- Keeps three 2.5 mm balls from falling out of the cross holes of a valve screw.
- Datum: upper face of a rim on that screw, 11.5 across; heights run up.
- The screw is 9.95 in diameter here, with a 9.53 thread further up. This part arrives from that end, after the balls.
- Ball centres are 1.75 up on a 3.7 radius, so the balls reach out to 4.95.
- A snap ring's lower edge is 5.1 up.
- All of it turns inside a 13 mm bore.
- Each ball pushes outward with about 12 N when the valve opens.
- Greased, in air, up to 93 °C. One per valve, 4,000 a year.

The load is tiny, so a plain sleeve will do, and its sizes come from the gaps around it.

The 10 mm bore passes over the thread and fits the 9.95 mm screw. It leaves 0.05 mm outside each ball, so the balls stay engaged. A 12 mm outside gives a 1 mm wall and runs 0.5 mm clear of the surrounding bore. At 5 mm long it fills the space between rim and snap ring with 0.1 mm to spare.

The lower edge of the bore has a 0.3 mm chamfer, which guides the sleeve over balls held only by grease. The balls begin 0.5 mm above the rim, so the chamfer does not weaken their hold.

It is 316, turned, bored and parted off in one chucking.

CAD program (build123d, mm):

```python
"""Ball retainer."""

from build123d import *

EDGE = 0.3
CUP_D = 10
RETAINER_D, RETAINER_L = 12, 5  # slips over the balls
UP = (Align.CENTER, Align.CENTER, Align.MIN)


def rims(part, diameter):
    """A part's round edges of one diameter, from the bottom up."""
    return part.edges().filter_by(GeomType.CIRCLE).filter_by(lambda e: abs(2 * e.radius - diameter) < 0.01).sort_by(Axis.Z)


with BuildPart() as retainer:
    Cylinder(RETAINER_D / 2, RETAINER_L, align=UP)
    Hole(CUP_D / 2)
    chamfer(rims(retainer, CUP_D)[0], EDGE)

result = retainer.part
```
